Fingers pull a network module's release handle by this piece, which also shows by its blue colour that the module is for single-mode fibre. It sits on the handle's crossbar, a 0.8 mm spring wire with 10.5 of straight length between its bends, and the metal nose lies 1.05 below the wire's centre when the handle is stowed. The finger's force is up to 10 N, indoors at 0 to 70 °C, and the piece must not slide about or come off. It can go on before the wire is bent. Half a million are used each year.

A plain tube is enough, since it can be slid onto the straight wire and the later bends keep it there. I have blue TPE extruded and cut to length, with one section throughout.

The bore is 0.7 on a 0.8 wire, so it grips by stretching. The outside is 1.7, which more than doubles the wire's width under the finger and still clears the nose by 0.2. A length of 8.5 leaves 1.0 of straight wire at each end, so the bending tools don't pinch the sleeve.

The model, in CadQuery:

```python
"""Grip sleeve."""

import cadquery as cq

WIRE = 0.8
GRIP_D, GRIP_BORE, GRIP_L = 1.7, WIRE - 0.1, 8.5

result = (
    cq.Workplane("XZ")
    .circle(GRIP_D / 2)
    .circle(GRIP_BORE / 2)
    .extrude(GRIP_L / 2, both=True)
)
```
